- Job: hold a tubular guide rail that steers cartons into a taping machine.
- Datum: the upper face of a stainless steel base plate, straight under the rail's axis and at the plate's mid-length.
- The base plate is 122 mm long, and reaches 16 mm towards the cartons and 28 mm away from them.
- The rail's axis runs 39.2 mm above the datum.
- A plastic saddle fills the space around the rail; its outer face stands 25.2 mm from the axis, on the side away from the cartons, and its lower outer edge has a 4 mm chamfer.
- Two M8 screws come from that side at axis height, 39 mm either side of mid-length, and draw rail and saddle outwards.
- Worst load: a hand pushing the rail's end sideways with 200 N, 437 mm along from mid-length.
- Cartons brush past; the area is wiped clean.
- Needed: 400 a year.

The screws need a wall behind the saddle, and the wall needs a foot on the base plate: an angle, folded once. I use 4.76 mm stainless 304, like the plate it is welded to, so that neither needs a coating where cartons rub.

The hand's 200 N at 437 mm becomes 200 x (437 + 39) / 78 = 1,220 N at the nearer screw. It acts 37 mm above the middle of the foot's sheet. If half the bracket's length works with each screw, the stress where the bend meets the foot is about 195 MPa. That is only just under 304's yield of roughly 205 MPa, and it rules out 3 mm sheet.

The bracket is 122 mm long, like the plate, with a 46 mm foot. The wall is 52 mm high, leaving 13 mm above the centres of the 9 mm holes.

The bend's inside radius is 5.5 mm, and the saddle's 4 mm chamfer is too small for it: the chamfer's edges foul the bend by 0.2 mm, so the saddle can't lie flat on both foot and wall. I have asked the saddle's designer to enlarge the chamfer to 6 mm before any saddle is made. Its edges then lie on the flats of foot and wall, 0.5 mm beyond the ends of the bend, and the bracket keeps its 5.5 mm radius.

The part in FreeCAD (millimetres):

```python
"""Rail bracket."""

import math

import FreeCAD as App
import Part
from FreeCAD import Vector

X, Y = Vector(1, 0, 0), Vector(0, 1, 0)
SIDES = (-1, 1)
PLATE = 4.76
BEND_R = {PLATE: 5.5}
CLEAR = {4: 4.5, 5: 5.5, 6: 6.6, 8: 9, 10: 11}
RAIL_Y = 272
RAIL_Z = 741
BRACKET_L, BRACKET_Y, BRACKET_TOP, RAIL_SCREW_X, FINGER_TOP = 122, (256, 302), 754, 39, 697

BRACKET_Z = FINGER_TOP + PLATE

inner, outer = BRACKET_Y[0] - RAIL_Y, BRACKET_Y[1] - RAIL_Y
top = BRACKET_TOP - BRACKET_Z
x0 = -BRACKET_L / 2

r_in = BEND_R[PLATE]
r_out = r_in + PLATE
bend_y, bend_z = outer - r_out, r_out
diag = math.sqrt(0.5)


def at(y, z):
    """A point of the section, drawn in (y, z)."""
    return Vector(x0, y, z)


section = Part.Wire([
    Part.LineSegment(at(inner, 0), at(bend_y, 0)).toShape(),
    Part.Arc(
        at(bend_y, 0),
        at(bend_y + r_out * diag, bend_z - r_out * diag),
        at(outer, bend_z),
    ).toShape(),
    Part.LineSegment(at(outer, bend_z), at(outer, top)).toShape(),
    Part.LineSegment(at(outer, top), at(outer - PLATE, top)).toShape(),
    Part.LineSegment(at(outer - PLATE, top), at(outer - PLATE, bend_z)).toShape(),
    Part.Arc(
        at(outer - PLATE, bend_z),
        at(bend_y + r_in * diag, bend_z - r_in * diag),
        at(bend_y, PLATE),
    ).toShape(),
    Part.LineSegment(at(bend_y, PLATE), at(inner, PLATE)).toShape(),
    Part.LineSegment(at(inner, PLATE), at(inner, 0)).toShape(),
])
bracket = Part.Face(section).extrude(X * BRACKET_L)

for s in SIDES:
    start = Vector(s * RAIL_SCREW_X, outer + 1, RAIL_Z - BRACKET_Z)
    bracket = bracket.cut(Part.makeCylinder(CLEAR[8] / 2, PLATE + 2, start, -Y))

result = bracket
Part.show(result)
```
